Five brass leads, 1 x 0.64 mm, must keep their places while a sensor case is moulded round them, and this part joins them into one insert first. In the case's coordinates they run side by side at z = 7.1, with y from -10.5 to -2.5 in steps of 2 mm, from solder tails at x = 5.7 to x = 27.5; there they turn down and then along +y as plug blades at z = -8, -5, -2, 1 and 4. The case will fill z = 5 to 9.2 along the run from x = 8, where it joins a solid ledge, and x = 25.2 to 29.8, y = -13.2 to -0.1 and z down to -10.5 along the drop, and it needs at least 0.8 mm of its own plastic outside the part, save where its mould must hold the part. Yearly need: 200,000; service up to 120 °C.

Loose leads would bend under the pressure of the case's melt, and neighbours are only 1 mm apart. An L-shaped first shot stiffens all five at once. It is PBT-GF30, moulded over the stamped leads.

The run is a plate 2.3 mm thick. That puts 0.83 mm of plastic over each face of the leads and leaves 0.95 mm above and below for the case. The drop is a web 2.5 mm thick that reaches 1 mm past the lowest blade.

The mould has to hold the leads too. Two windows, each 3 mm long, go right through the plate, and two more open one face of the web; tools grip the metal there. The second shot fills them.

Two pips, 1.4 mm across, stand 0.1 mm proud of the case's future surfaces on both sides. The case's mould pinches them and so keeps the insert from floating up or down.

The part in FreeCAD (millimetres):

```python
"""Terminal carrier."""

import math
import FreeCAD as App
import Part
from FreeCAD import Vector

DRAFT = 0.6
FLANGE_T = 5
BOARD_Z = 9
BOARD_T = 1.6
SOCKET_Z = -2
SOCKET_L = 22
PIN, PIN_T, PIN_X, PIN_PITCH, PIN_TIP = 1, 0.64, 27.5, 3, 8.5  # blades of the 040 series
PIN_R = 0.7
LEAD_Z = 7.1
LEAD_X = 5.7
LEAD_PITCH = 2
TAIL = 0.8
CARRIER_T = 2.3
PINS = [(SOCKET_Z + PIN_PITCH * k, -6.5 + LEAD_PITCH * k) for k in range(-2, 3)]  # z in the socket, y on the board
ARM_TOP = SOCKET_Z + SOCKET_L / 2 + 0.2


def plate(x, outline, thickness):
    """A flat plate from x towards +x, with its outline given as (y, z) points."""
    points = [Vector(x, y, z) for y, z in outline]
    return Part.Face(Part.makePolygon(points + points[:1])).extrude(Vector(thickness, 0, 0))


def fillet_at(solid, point, radius):
    """Fillet the edge whose middle is nearest to the point."""
    edge = min(solid.Edges, key=lambda e: e.CenterOfMass.distanceToPoint(point))
    return solid.makeFillet(radius, [edge])


def fillet_along(solid, axis, radius):
    """Fillet the straight edges that run along the axis."""
    edges = [e for e in solid.Edges if abs(e.tangentAt(e.FirstParameter).dot(axis)) > 0.99]
    return solid.makeFillet(radius, edges)


def make_sensor_terminal(k):
    """One lead of the frame: a pointed blade in the socket, two bends, and a pointed tail in the board."""
    (z, y), w, t = PINS[k], PIN / 2, PIN_T / 2
    near, far, low, high, end = LEAD_X + t + PIN_R, PIN_X - t - PIN_R, LEAD_Z - t - PIN_R, LEAD_Z + t + PIN_R, BOARD_Z + BOARD_T + 1.4
    outer = PIN_R + PIN_T
    inner_mid, outer_mid = PIN_R * math.sqrt(0.5), outer * math.sqrt(0.5)

    def at(px, pz):
        return Vector(px, y - w, pz)

    outline = [
        Part.LineSegment(at(near, LEAD_Z - t), at(far, LEAD_Z - t)),
        Part.Arc(at(far, LEAD_Z - t), at(far + inner_mid, low + inner_mid), at(far + PIN_R, low)),
        Part.LineSegment(at(far + PIN_R, low), at(far + outer, low)),
        Part.Arc(at(far + outer, low), at(far + outer_mid, low + outer_mid), at(far, LEAD_Z + t)),
        Part.LineSegment(at(far, LEAD_Z + t), at(near, LEAD_Z + t)),
        Part.Arc(at(near, LEAD_Z + t), at(near - inner_mid, high - inner_mid), at(near - PIN_R, high)),
        Part.LineSegment(at(near - PIN_R, high), at(near - outer, high)),
        Part.Arc(at(near - outer, high), at(near - outer_mid, high - outer_mid), at(near, LEAD_Z - t)),
    ]
    strip = Part.Face(Part.Wire([c.toShape() for c in outline])).extrude(Vector(0, PIN, 0))

    blade = plate(PIN_X - t, [
        (y - w, low), (y - w, z - w), (PIN_TIP - 1, z - w), (PIN_TIP, z - 0.2),
        (PIN_TIP, z + 0.2), (PIN_TIP - 1, z + w), (y + w, z + w), (y + w, low),
    ], PIN_T)
    blade = fillet_at(blade, Vector(PIN_X, y - w, z - w), 0.8)
    blade = fillet_at(blade, Vector(PIN_X, y + w, z + w), 0.3)

    tail = [(w, high), (w, BOARD_Z - 0.5), (TAIL / 2, BOARD_Z - 0.2), (TAIL / 2, end - 0.8), (0.15, end)]
    tail_blade = plate(
        LEAD_X - t,
        [(y + v, h) for v, h in tail] + [(y - v, h) for v, h in reversed(tail)],
        PIN_T,
    )
    return strip.multiFuse([blade, tail_blade]).removeSplitter()


def carrier_moulding():
    """The first shot, which makes one stiff insert of the five leads; their room is still filled."""
    (bottom, first), (_, last), h = PINS[0], PINS[-1], CARRIER_T / 2
    middle, width = (first + last) / 2, last - first + 3
    x0, x1 = 8.2, PIN_X + h + 0.1
    carrier = Part.makeBox(x1 - x0, width, CARRIER_T, Vector(x0, middle - width / 2, LEAD_Z - h))

    # The leg narrows downwards
    length = LEAD_Z - h - (bottom - 1.5)
    inset = length * math.tan(math.radians(DRAFT))
    a, b = (CARRIER_T + 0.2) / 2, width / 2
    leg = Part.makeWedge(-a, 0, -b, -b + inset, -a + inset, a, length, b, b - inset, a - inset)
    leg.rotate(Vector(0, 0, 0), Vector(1, 0, 0), -90)
    leg.translate(Vector(PIN_X, middle, LEAD_Z - h))
    carrier = carrier.fuse(leg)

    # Windows, in which the mould grips the leads; pips, by which the case's mould grips the carrier
    windows = []
    for x in (11.5, 19.5):
        window = Part.makeBox(3, last - first, CARRIER_T, Vector(x, first, LEAD_Z - h))
        windows.append(fillet_along(window, Vector(0, 0, 1), 0.5))
    for y1, z0, z1 in ((PINS[3][1], 2, 5), (PINS[2][1], bottom, -3.5)):
        window = Part.makeBox(PIN_T / 2 + CARRIER_T, y1 - first, z1 - z0, Vector(PIN_X - PIN_T / 2, first, z0))
        windows.append(fillet_along(window, Vector(1, 0, 0), 0.5))
    for window in windows:
        carrier = carrier.cut(window)
    pips = [
        Part.makeCylinder(1.4 / 2, ARM_TOP + 0.1 - (FLANGE_T - 0.1), Vector(x, PINS[2][1], FLANGE_T - 0.1))
        for x in (18, 24)
    ]
    return carrier.multiFuse(pips).removeSplitter()


def make_terminal_carrier():
    carrier = carrier_moulding()
    for k in range(len(PINS)):
        carrier = carrier.cut(make_sensor_terminal(k))
    return carrier.removeSplitter()


result = make_terminal_carrier()
Part.show(result)
```
